Where the front and rear skirts of a robot meet at each flank, a 0.6 mm seam runs from the base at height 133 to the waist. Something must close it from inside and keep both 3 mm ABS covers flush; it belongs to the front cover, and the rear one slides over it from behind. The flank's outer face stands 269 mm from the middle at height 180, then 230 at 300, 200 at 450, 175 at 600, 135 at 750 and 118 at 830. Frame plates at 190, 370, 530 and 800 can back it. The torso's own seam closure begins at 817. Hands press on the seam. Two flanks a robot make 1,000 a year.

Both covers are ABS, so an ABS strip bonds well and grows with them. It is sheared from 2 mm sheet, since a laser melts the edge of ABS and frees hydrogen cyanide, and bent hot over a form that follows the flank. The flank's slope changes all the way up, so the strip takes 14 gentle bends of 200 mm inside radius, close enough to keep within 0.3 mm of the flank's line. Across its width it is flat, while the covers draw in from the seam with their draft and curve. So the bond line is about 0.1 to 0.7 mm at the strip's front edge and 0.9 to 1.4 mm at the seam, and needs a gap-filling methacrylate.

It is 24 mm wide: 16 mm bonded in the front cover and 8 mm standing past its edge as the lap. At the lap's free edge 0.4 to 1 mm is left for the rear cover to slide over, and a hand can press that cover in by as much before the lap takes it. So under a hand the two covers aren't kept flush. Slick polyethylene tape must go on the lap, turned round its free edge, in as many layers at each height as still let the rear cover slide over. At 2 mm it would give under a hand over the full height, but the frame plates, 0.6 mm behind it, stop it at their own heights. The longest run between them is 270 mm, from 530 to 800. There the strip alone, resting on the plates, would sag 12 mm under 1 N (at 2,200 MPa), so the front cover has to carry the hand; how far the seam gives there is still to be tried.

It starts at 148, clear of the base, and ends at 812, 5 mm short of the next strip. The width is constant and the profile lies in one plane, so one piece turned round fits either flank.

The model, in CadQuery:

```python
"""Skirt strip. Bonded in the front skirt's flank. The back skirt slides over it, and the frame's plates back it.
x is measured from the robot's middle and z from the floor; y = 0 is the middle of the strip's width, 4 in front of the seam."""

import math
import cadquery as cq

WALL = 3
SKIRT = [(118, 289, 290, 290, 2.08), (180, 269, 274, 268, 2.1), (230, 251, 261, 247, 2.13), (300, 230, 246, 222, 2.2), (380, 213, 235, 200, 2.3), (450, 200, 226, 184, 2.4),
         (530, 187, 217, 167, 2.5), (600, 175, 208, 153, 2.55), (670, 158, 191, 138, 2.55), (750, 135, 161, 119, 2.5), (830, 118, 132, 100, 2.5), (845, 116, 128, 98, 2.5)]
LAP_T, LAP_BONDED, LAP_W, LAP_BOND, LAP_BEND_R = 2, 16, 8, 0.4, 200
SKIRT_LAP = (148, 190, 225, 260, 300, 330, 360, 440, 530, 590, 630, 675, 730, 760, 785, 812)


def sin(angle):
    return math.sin(math.radians(angle))


def cos(angle):
    return math.cos(math.radians(angle))


def tan(angle):
    return math.tan(math.radians(angle))


def blend(rows, x):
    """The row at x, on curves that pass through the given rows and never overshoot them."""
    k = min(max(sum(r[0] <= x for r in rows) - 1, 0), len(rows) - 2)
    near = [min(max(i, 0), len(rows) - 2) for i in (k - 1, k, k + 1)]
    rates = [[(v - u) / (rows[i + 1][0] - rows[i][0]) for u, v in zip(rows[i], rows[i + 1])] for i in near]
    slopes = [[2 * p * q / (p + q) if p * q > 0 else 0 for p, q in zip(a, b)] for a, b in zip(rates, rates[1:])]
    h = rows[k + 1][0] - rows[k][0]
    t = (x - rows[k][0]) / h
    return [(1 + 2 * t) * (1 - t) ** 2 * a + t * (1 - t) ** 2 * h * p + t * t * (3 - 2 * t) * b + t * t * (t - 1) * h * q for a, b, p, q in zip(rows[k], rows[k + 1], *slopes)][1:]


def trunk_point(rows, side, z, angle, wall=0, level=False):
    """A point of the skirt or torso, front (side -1) or back (1), with 2 degrees of draft at the seam; with wall, of its inside."""

    def outer(z, angle):
        half, front, back, full = blend(rows, z)
        deep, full = (back, 2.08) if side > 0 else (front, full)
        r = (abs(cos(angle)) ** full + max(sin(angle), 0) ** full) ** (-1 / full)
        y = deep * r * sin(angle)
        return cq.Vector((half - y * tan(2)) * r * cos(angle), side * y, z)

    out = (outer(z, angle + 2) - outer(z, angle - 2)).cross(outer(z + 2, angle) - outer(z - 2, angle)).normalized() * side
    return outer(z, angle) - (cq.Vector(out.x, out.y, 0) * (1 / (1 - out.z**2)) if level else out) * wall


def strip(points, t, radius=None):
    """The section of a wall of thickness t along a centre line; its bends have an inside radius of t unless one is given."""
    line, inside = [cq.Vector(*p) for p in points], radius or t
    ways = [(b - a).normalized() for a, b in zip(line, line[1:])]
    lefts = [cq.Vector(-w.y, w.x) for w in (ways[0], *ways, ways[-1])]
    shifts = [(a + b) * (t / 2 / (1 + a.dot(b))) for a, b in zip(lefts, lefts[1:])]
    outline = [p - s for p, s in zip(line, shifts)] + [p + s for p, s in zip(line, shifts)][::-1]
    face = cq.Face.makeFromWires(cq.Wire.makePolygon(outline, close=True))
    for p, s, a, b in zip(line[1:], shifts[1:], ways, ways[1:]):
        turn = math.copysign(1, a.cross(b).z)
        for side, r in ((turn, inside), (-turn, inside + t)):
            corner = p + s * side
            face = face.fillet2D(r, [min(face.Vertices(), key=lambda v: (v.Center() - corner).Length)])
    return cq.Sketch().face(face.outerWire())


def lap_point(rows, z, depth):
    """x and z of a seam strip, so deep under its bonded face."""
    at = trunk_point(rows, -1, z, math.degrees(LAP_BONDED / blend(rows, z)[1]), WALL + LAP_BOND + depth, level=True)
    return at.x, at.z


rows = SKIRT
heights = SKIRT_LAP

lap = (
    cq.Workplane("XZ")
    .placeSketch(strip([lap_point(rows, z, LAP_T / 2) for z in heights], LAP_T, LAP_BEND_R))
    .extrude((LAP_BONDED + LAP_W) / 2, both=True)
)

result = lap
```
